Datum: the robot's shoulder axis, z = 0 on the base's rear seat, x forward, mm.
- Job: hold a bearing above the turning arm, and lead thirteen cables and tubes up from the base.
- Base: M5 threads at (-120, ±28.5) and (-94, 0), a 4 mm dowel at (-98.5, 8.5). The lines emerge between x -121 and -102, up to 22 each side.
- Arm: 115 wide, z 4 to 52, its hub up to z 56. It swings 132° each way and is stopped dead at 134.6°.
- Bearing: 6005, Ø47 x 12, underside at z 60. The arm's own pin fixes its centre; the base's holes aren't accurate enough.
- Load at the bearing: about 1 kN sideways at rest, up to 3.7 kN at peak.
- On top: a plastic cap with M4 screws at (-97, ±42) and (21, ±35), and an M4 cable post at x -51.
- 1,200 a year.

The swinging arm decides the post's shape. It is a wedge, about 80 mm wide at the rear and narrowing to a rounded nose, so the arm reaches its stop before it reaches the post. The lines run up inside.

The head is an open trough with walls 4.5 mm thick at the rim and thicker below, which lets cables turn forward under the cap. Such a hollow shape suits A356, gravity die cast with the post upward; foot, bearing seat and rim are milled.

The bearing is pressed from below into a Ø46.98 seat, against a shoulder. Its centre must come from the arm's pin, so the M5 holes have 0.5 mm of clearance and the dowel enters a slot 5.5 x 4 mm. This dowel only clocks the bracket; one fixed beforehand would fight the pin. The screw heads sit deep in the post, 47 mm above the foot, and are reached from the open top.

The screws alone don't hold the foot at peak load. With the arm out to the side, 3.7 kN at 111 mm from the middle of the screws twists the foot with about 410 N m; three M5 screws of class 8.8, at 7 kN each and a friction of 0.2, grip against only about 110 N m, so with them alone the bracket would slip in its holes and the bearing leave its centre. The foot therefore runs back to x -150 in a tail 12 mm thick, with two 8 mm dowels at (-138, ±40), 12 mm deep in each part and reamed through both once the pin has centred the bracket. They hold even without the screws' grip: 3.7 kN x 138 mm / 80 mm puts 6.4 kN fore and aft on each, and half of the 3.7 kN comes sideways, together about 6.6 kN. On 8 x 12 mm that is 69 MPa, which A356 bears even as cast. The tail costs the die a slide behind the post, which frees the face toward the head.

The base's designer is asked to run the seat back to x -150 too, 100 mm wide and 12 mm thick behind the base's rear face, with the same two dowel holes. This must be settled before the bracket is made: today's base ends at x -128, where the 8 mm dowels find no hold and the foot would still slip at peak load. The longer seat overhangs the base's rear panel, which now reaches up to z -2 with its top screws at z -8; the panel must end at z -15 instead, with those screws at z -21.

CAD program (FreeCAD, mm):

```python
"""Shoulder bracket. Heights count from the robot's foot: the brief's z = 0 is z = 161 here."""

import FreeCAD as App
import Part
from FreeCAD import Vector
import math


def both_sides(*spots):
    return [(x, side * y) for x, y in spots for side in (-1, 1)]


def slope(angle):
    return math.tan(math.radians(angle))


STOCK = 1.5  # left on castings where they are machined
DRAFT_OUT, DRAFT_IN = 1, 2
LEAD_IN = 0.5  # chamfer at seats and spigots
PRESS = 0.02
PITCH = {3: 0.5, 4: 0.7, 5: 0.8, 6: 1, 10: 1.5}
CLEAR = {3: 3.4, 4: 4.5, 5: 5.5, 6: 6.6}
BASE_SEAT = 161
POST, POST_CORNER, POST_NOSE = [(-127.3, 46), (-81.5, 0)], 3, 13  # a wedge that the inner arm clears until its stop is spent
HEAD_LOW, HEAD_SOFFIT, HEAD_TOP, HEAD_STEP_X, HEAD_RING_R = 220, 229, 254, -18, 54
HEAD_FLANKS = {
    HEAD_LOW: [(-128.5, 51), (-90, 56), (-40, 58), (0, 57), (32, 47.5), (55.5, 22)],
    HEAD_TOP: [(-126.5, 48), (-90, 52), (-40, 53.5), (-2, 52), (27, 43), (48, 21)],
}
HEAD_CORNER, HEAD_WALL, HEAD_FLOOR, HEAD_WELL = 6, 4.5, 235, 226  # walls and floors
CHANNEL = [(-121, 22), (-111, 22), (-102.5, 12)]  # cable way down the post
POST_SCREWS, POST_SCREW_Z, POST_DOWEL = both_sides((-120, 28.5)) + [(-94, 0)], 208, (-98.5, 8.5)
DOWEL_SLOT = 5.5, 4, 7  # the dowel only clocks the bracket, which takes its centre from the arm's pin
POST_TAIL, TAIL_T = [(-150, 50), (-133, 50), (-118, 33)], 12  # the foot runs on behind the post, clear of the stopped arm
TAIL_DOWELS, TAIL_DOWEL_D = both_sides((-138, 40)), 8  # they take the peak load; reamed through foot and base once the arm's pin has centred the bracket
POST_SINK_D, POST_BOSS_D = 9.5, 16  # the rear counterbores start on bosses, level with the rim
TOP_BEARING, TOP_BEARING_Z, TOP_BEARING_STOP = (25, 47, 12), 221, 42  # 6005: bore, outside, width
CAP_SCREWS = both_sides((-97, 42), (21, 35))
GATE_RELIEF = 9.525, 0.8  # width and depth of a notch in the bracket's rear rim, under the gate of the cap
CONDUIT_X = -70
BOSS_D = 12
HARNESS_TIE = dict(bundle=15, reach=19, flats=7, strap=(4.8, 1.3), head=(5.6, 8, 7.9))
TIE_SEAT_Z = 242
BRACKET_TIE_X = CONDUIT_X + HARNESS_TIE["reach"]


def whole(half):
    """The corners of a symmetric outline, anticlockwise, from those on its +y side."""
    return [(x, -y) for x, y in half] + [(x, y) for x, y in half[::-1] if y]


def inset(flank, by):
    """A flank's points, moved inward; its ends move in with the flat rear and the flat nose."""
    moved = []
    for k, (x, y) in enumerate(flank):
        (x0, y0), (x1, y1) = flank[max(k - 1, 0)], flank[min(k + 1, len(flank) - 1)]
        rise = (y1 - y0) / (x1 - x0)
        along = by if k == 0 else -by if k == len(flank) - 1 else by * rise / math.hypot(1, rise)
        moved.append((x + along, y + along * rise - by * math.hypot(1, rise)))
    return moved


def arc(start, centre, end):
    """The short arc between two points about a centre."""
    radius = (start - centre).Length
    middle = centre + ((start - centre) + (end - centre)).normalize() * radius
    return Part.Arc(start, middle, end).toShape()


def joined(curves):
    """A closed wire of curves in order, with straight lines across the gaps."""
    edges = []
    for k, curve in enumerate(curves):
        following = curves[(k + 1) % len(curves)]
        start = curve.valueAt(curve.LastParameter)
        end = following.valueAt(following.FirstParameter)
        edges.append(curve)
        if (end - start).Length > 1e-6:
            edges.append(Part.LineSegment(start, end).toShape())
    return Part.Wire(edges)


def flank_curves(points, corner):
    """A curved flank, anticlockwise, between the round corners at its two ends."""
    curve = Part.BSplineCurve()
    curve.interpolate(points)
    way = math.copysign(1, points[-1].x - points[0].x)

    def touch(x):
        """Where a corner with its centre at x touches the flank."""
        low, high = curve.FirstParameter, curve.LastParameter
        for _ in range(60):
            u = (low + high) / 2
            point, tangent = curve.getD1(u)
            centre = point + Vector(-tangent.y, tangent.x, 0).normalize() * corner
            if way * (centre.x - x) < 0:
                low = u
            else:
                high = u
        return u, point, centre

    out = Vector(way * corner, 0, 0)
    u0, p0, c0 = touch(points[0].x + way * corner)
    u1, p1, c1 = touch(points[-1].x - way * corner)
    return [arc(c0 - out, c0, p0), curve.toShape(u0, u1), arc(p1, c1, c1 + out)]


def hull(flank, z, corner):
    """The plan of the head: a flat rear, two curved flanks, a flat nose and round corners."""
    other = [Vector(x, -y, z) for x, y in flank]
    return joined(flank_curves(other, corner) + flank_curves([Vector(x, y, z) for x, y in flank[::-1]], corner))


def rounded(corners, z, radius, by=0):
    """A polygon with round corners, moved inward by so much."""
    radii = radius if isinstance(radius, list) else [radius] * len(corners)
    arcs = []
    for k, (x, y) in enumerate(corners):
        corner = Vector(x, y, z)
        before = (corner - Vector(*corners[k - 1], z)).normalize()
        after = (Vector(*corners[(k + 1) % len(corners)], z) - corner).normalize()
        share = 1 + before.dot(after)
        inward = Vector(-(before.y + after.y) / share, (before.x + after.x) / share, 0)
        centre = corner + inward * (by + radii[k])
        arcs.append(arc(centre + Vector(before.y, -before.x, 0) * radii[k], centre, centre + Vector(after.y, -after.x, 0) * radii[k]))
    return joined(arcs)


def slot(start, end, z, radius):
    """A slot's outline, from the centres of its ends."""
    a, b = Vector(*start, z), Vector(*end, z)
    along = (b - a).normalize() * radius
    side = Vector(along.y, -along.x, 0)
    return joined([Part.Arc(b + side, b + along, b - side).toShape(), Part.Arc(a - side, a - along, a + side).toShape()])


def loft(low, high):
    return Part.makeLoft([low, high], True, True)


def drafted(corners, z, radius, height):
    """An upright piece with round corners that widens toward its top."""
    grow = height * slope(DRAFT_OUT)
    return loft(rounded(corners, z, radius), rounded(corners, z + height, radius + grow, -grow))


def polygon(points):
    return Part.Face(Part.makePolygon(points + points[:1]))


def across(profile, reach):
    """A profile (x, z), extruded to both sides along y."""
    return polygon([Vector(x, -reach, z) for x, z in profile]).extrude(Vector(0, 2 * reach, 0))


def turned(profile):
    """A piece of revolution about z, from its corners (radius, z)."""
    return polygon([Vector(r, 0, z) for r, z in profile]).revolve(Vector(0, 0, 0), Vector(0, 0, 1), 360)


def cone(d, z0, z1, draft=DRAFT_IN, x=0, y=0):
    """A drafted boss or core, d across at z0, that widens toward z1."""
    height = abs(z1 - z0)
    return Part.makeCone(d / 2, d / 2 + height * slope(draft), height, Vector(x, y, z0), Vector(0, 0, math.copysign(1, z1 - z0)))


def seat(d, mouth, floor):
    """The room of a bore, with a lead-in at its mouth."""
    way = math.copysign(1, floor - mouth)
    return turned([(0, mouth - 3 * way), (d / 2 + LEAD_IN, mouth - 3 * way), (d / 2 + LEAD_IN, mouth), (d / 2, mouth + way * LEAD_IN), (d / 2, floor), (0, floor)])


def tapped(size, depth):
    """The room of a blind thread down from z = 0; the drill goes two pitches further."""
    core, floor = (size - PITCH[size]) / 2, depth + 2 * PITCH[size]
    return turned([(0, 0), (size / 2, 0), (size / 2, -depth), (core, -depth), (core, -floor), (0, -floor - core * slope(31))])


def post_plan(z):
    by = (HEAD_SOFFIT - z) * slope(DRAFT_OUT)
    return rounded(whole(POST), z, [POST_CORNER, POST_NOSE - by, POST_CORNER], by)


def soffit():
    """All that lies under the bracket's head; the die parts here."""
    return across([(-200, 100), (120, 100), (120, HEAD_LOW), (HEAD_STEP_X, HEAD_LOW), (HEAD_STEP_X - 5, HEAD_SOFFIT), (-200, HEAD_SOFFIT)], 120)


def bracket_skin():
    skin = loft(hull(HEAD_FLANKS[HEAD_LOW], HEAD_LOW, HEAD_CORNER), hull(inset(HEAD_FLANKS[HEAD_TOP], 0.2), HEAD_TOP + STOCK, HEAD_CORNER))
    skin = skin.cut(soffit())
    skin = skin.fuse(cone(2 * HEAD_RING_R - 1, HEAD_LOW, HEAD_SOFFIT + 1, 3))
    skin = skin.fuse(loft(post_plan(BASE_SEAT - STOCK), post_plan(HEAD_SOFFIT)))
    return skin.fuse(drafted(whole(POST_TAIL), BASE_SEAT - STOCK, POST_CORNER, TAIL_T + STOCK))  # a slide of the die frees its top


def bracket_room():
    """The trough in the head, the cable way down the post and the cored bearing hole."""
    top = HEAD_TOP + STOCK
    room = loft(hull(inset(HEAD_FLANKS[HEAD_TOP], HEAD_WALL + 1), HEAD_WELL, 4), hull(inset(HEAD_FLANKS[HEAD_TOP], HEAD_WALL), top, 5))
    room = room.cut(across([(-140, HEAD_LOW), (0, HEAD_LOW), (HEAD_STEP_X + 3, HEAD_FLOOR), (-140, HEAD_FLOOR)], 70)).Solids[0]
    room = room.makeFillet(2, [e for e in room.Edges if e.CenterOfMass.z < HEAD_FLOOR + 0.1])
    bosses = [
        cone(TOP_BEARING[1] + 11, HEAD_FLOOR + 3, HEAD_LOW),
        cone(BOSS_D, TIE_SEAT_Z + STOCK, HEAD_LOW, x=BRACKET_TIE_X),
    ]
    height = top - HEAD_LOW
    for x, y in CAP_SCREWS:  # bosses of the cap's screws, which run on into the wall
        ends = (x, y), (x, y + math.copysign(20, y))
        bosses.append(loft(slot(*ends, top + 1 - height, BOSS_D / 2 + height * slope(DRAFT_IN)), slot(*ends, top + 1, BOSS_D / 2)))
    for x, y in POST_SCREWS[:2]:
        bosses.append(cone(POST_BOSS_D, top + 1, HEAD_LOW, DRAFT_OUT, x, y))
    for boss in bosses:
        room = room.cut(boss)
    room = room.fuse(loft(rounded(whole(CHANNEL), BASE_SEAT - STOCK, 3, 1.4), rounded(whole(CHANNEL), HEAD_FLOOR + 1, 4.4)))
    room = room.fuse(drafted(whole(CHANNEL), HEAD_FLOOR + 1, 4.4, top - HEAD_FLOOR - 1))  # the cable way runs on past the bosses
    return room.fuse(cone(TOP_BEARING_STOP - 1, HEAD_LOW, HEAD_FLOOR + 4))


def bracket_casting():
    return bracket_skin().cut(bracket_room())


# foot and rim are faced
bracket = bracket_casting().common(Part.makeBox(400, 200, HEAD_TOP - BASE_SEAT, Vector(-200, -100, BASE_SEAT)))

cuts = [seat(TOP_BEARING[1] - PRESS, HEAD_LOW, TOP_BEARING_Z + TOP_BEARING[2])]
for x, y in POST_SCREWS:
    cuts.append(Part.makeCylinder(POST_SINK_D / 2, HEAD_TOP - POST_SCREW_Z, Vector(x, y, POST_SCREW_Z)))
    cuts.append(Part.makeCylinder(CLEAR[5] / 2, POST_SCREW_Z - BASE_SEAT, Vector(x, y, BASE_SEAT)))
x, y = POST_DOWEL
reach = (DOWEL_SLOT[0] - DOWEL_SLOT[1]) / 2
cuts.append(Part.Face(slot((x - reach, y), (x + reach, y), BASE_SEAT, DOWEL_SLOT[1] / 2)).extrude(Vector(0, 0, DOWEL_SLOT[2])))
for x, y in TAIL_DOWELS:
    cuts.append(Part.makeCylinder(TAIL_DOWEL_D / 2, 3 * TAIL_T, Vector(x, y, BASE_SEAT - 1.5 * TAIL_T)))
cuts.append(Part.makeCylinder(BOSS_D / 2 + 1, 2 * STOCK, Vector(BRACKET_TIE_X, 0, TIE_SEAT_Z)))
cuts.append(tapped(4, 9.5).translated(Vector(BRACKET_TIE_X, 0, TIE_SEAT_Z)))
for x, y in CAP_SCREWS:
    cuts.append(tapped(4, 10.5).translated(Vector(x, y, HEAD_TOP)))
width, depth = GATE_RELIEF
cuts.append(Part.makeBox(4 * HEAD_WALL, width, depth, Vector(HEAD_FLANKS[HEAD_TOP][0][0] - 2 * HEAD_WALL, -width / 2, HEAD_TOP - depth)))
for piece in cuts:
    bracket = bracket.cut(piece)

result = bracket.removeSplitter()
Part.show(result)
```
